Design the moving rail of a small crossed-roller guide. It hangs under an aluminium table, in a seat 11.05 mm wide and 1 mm deep, and M4 screws come down through the table 30 and 60 mm from its front end. Between 12 and 83 mm from that end the space is free, and the floor is 9.4 mm below the seat.

A row of 3.5 mm rollers runs on each side, with their centre lines 12 mm apart and 5.8 mm below the seat. Over the stroke the rows cover 19 to 71 mm from the table's front. Bars face the rail, 13 mm apart: one is fixed, and set screws press the other inward until each roller bears 75 N. An end roller can bear 380 N, and stop blows twist the rail by 15 N m. A thin plate must be screwed to each end to keep the rows in. Build rate: 3,000 a year, for dry indoor use.

Rollers in line contact need a hard, true track, so the rail is O1 tool steel, milled, hardened through and then ground. It is 11 mm wide, which leaves 1 mm to each bar and 0.05 mm of play in the seat. The seat's flanks can then catch it if a blow overcomes the screws' friction. At 8.8 mm high, it clears the floor by 0.6 mm.

Each side has a 90 degree groove with a round root, where the grinding wheel runs out. Cones at the ends lead the rollers in. The rail is 61 mm long, from 17.5 to 78.5 mm behind the table's front, so the rows never reach its ends.

The two M4 threads go right through the middle and leave 1.5 mm of steel to each groove's root. They aren't symmetrical about the rail's length, because the table's screws aren't. Each end has two M2 threads, set above the grooves' centre line, for the end plate.

The model, in build123d:

```python
"""Rail. It stands on z = 0, with the middle of its length at y = 0 and the table's front toward -y."""

from math import radians, sqrt, tan
from build123d import *

LEAD_IN = 0.3  # chamfer along the two upper edges
PITCH = {2: 0.4, 2.5: 0.45, 3: 0.5, 4: 0.7, 5: 0.8, 6: 1.0}
ROLLER_D = 3.5
RAIL_W, RAIL_H, RAIL_L, RAIL_Z = 11, 8.8, 61, 6
ROW_Z, ROW_GAP = 9, 1  # the rows' height, from the same level as RAIL_Z, 6 under the rail; and the gap between rail and bar
ROW_OFF = (RAIL_W + ROW_GAP) / 2
PRELOAD = 0.003  # 75 N a roller, which is 0.07 N m on each set screw
FLANK = (ROLLER_D - PRELOAD) / 2
VEE = FLANK * sqrt(2)  # from a row's centre line to the apex of its 90 degree groove
VEE_RELIEF_W = 1  # round root, in which the grinding wheel runs out
VEE_MOUTH_D = ROLLER_D + 1  # lead-in at both ends of each raceway
RAIL_START = 17.5  # from the table's front
STOPPER_THREAD = 4
STOPPER_DRILL = 5
RAIL_STOPPER_PITCH, RAIL_STOPPER_Z = 4.6, 5.4  # over the rail's underside
RAIL_SCREWS_AT = (30, 60)
RAIL_HOLE_YS = [at - RAIL_START - RAIL_L / 2 for at in RAIL_SCREWS_AT]
RAIL_STOPPER_XS = (-RAIL_STOPPER_PITCH / 2, RAIL_STOPPER_PITCH / 2)
UNDER_TOP = (Align.CENTER, Align.CENTER, Align.MAX)
DRILL_POINT = tan(radians(31)) / 2  # height of a 118 degree point, in diameters


def across(y):
    """The x-z plane at y; its normal points to the front."""
    return Plane.XZ.offset(-y)


def facing(at, way):
    """A hole's mouth at a point, looking out along a way."""
    return Plane(origin=at, z_dir=way).location


def core_d(d):
    """Tap drill of a coarse thread."""
    return d - PITCH[d]


def hole_tool(*steps, point=False, mouth=None):
    """What a stepped hole takes away below z = 0: steps are (diameter, depth); mouth is a 90 degree countersink."""
    first, last = steps[0], steps[-1]
    corners = [(0, 0), (mouth / 2, 0), (first[0] / 2, (first[0] - mouth) / 2)] if mouth else [(0, 0), (first[0] / 2, 0)]
    for (d, depth), following in zip(steps, [*steps[1:], None]):
        corners += [(d / 2, -depth)] + ([(following[0] / 2, -depth)] if following else [])
    corners.append((0, -last[1] - point * DRILL_POINT * last[0]))
    with BuildPart(mode=Mode.PRIVATE) as tool:
        with BuildSketch(Plane.XZ):
            Polygon(*corners, align=None)
        revolve(axis=Axis.Z)
    return tool.part


def tapped(d, thread, drill, mouth=None):
    """A blind tapped hole, with the tap drill running on below the thread."""
    return hole_tool((d, thread), (core_d(d), drill), point=True, mouth=mouth)


def raceway(row_x, z, way):
    """Section of a 90 degree groove whose apex points along x (way = 1) or against it, with its round root."""
    root = VEE_RELIEF_W / 2
    upper, lower = ((row_x + way * (VEE - root), z + side * root) for side in (1, -1))
    with BuildSketch(mode=Mode.PRIVATE) as groove:
        with BuildLine():
            Polyline(upper, (row_x, z + VEE), (row_x, z - VEE), lower)
            ThreePointArc(lower, (row_x + way * VEE, z), upper)
        make_face()
    return groove.sketch


def raceway_mouths(row_xs, z, length):
    """The cones that lead the rollers in at both ends."""
    with BuildPart(mode=Mode.PRIVATE) as mouths:
        with Locations(*[facing((x, end * length / 2, z), (0, end, 0)) for end in (-1, 1) for x in row_xs]):
            Cone(ROW_GAP / 4, VEE_MOUTH_D / 2, VEE_MOUTH_D / 2 - ROW_GAP / 4, align=UNDER_TOP)
    return mouths.part


with BuildPart() as rail:
    with BuildSketch(across(RAIL_L / 2)) as section:
        Rectangle(RAIL_W, RAIL_H, align=(Align.CENTER, Align.MIN))
        chamfer(section.vertices().group_by(Axis.Y)[-1], LEAD_IN)
        for side in (-1, 1):
            add(raceway(side * ROW_OFF, ROW_Z - RAIL_Z, -side), mode=Mode.SUBTRACT)
    extrude(amount=RAIL_L)
    add(raceway_mouths([-ROW_OFF, ROW_OFF], ROW_Z - RAIL_Z, RAIL_L), mode=Mode.SUBTRACT)
    with Locations(*[(0, y, RAIL_H) for y in RAIL_HOLE_YS]):
        Hole(4 / 2, RAIL_H)  # M4
    with Locations(*[facing((x, end * RAIL_L / 2, RAIL_STOPPER_Z), (0, end, 0)) for end in (-1, 1) for x in RAIL_STOPPER_XS]):
        add(tapped(2, STOPPER_THREAD, STOPPER_DRILL), mode=Mode.SUBTRACT)

result = rail.part
```
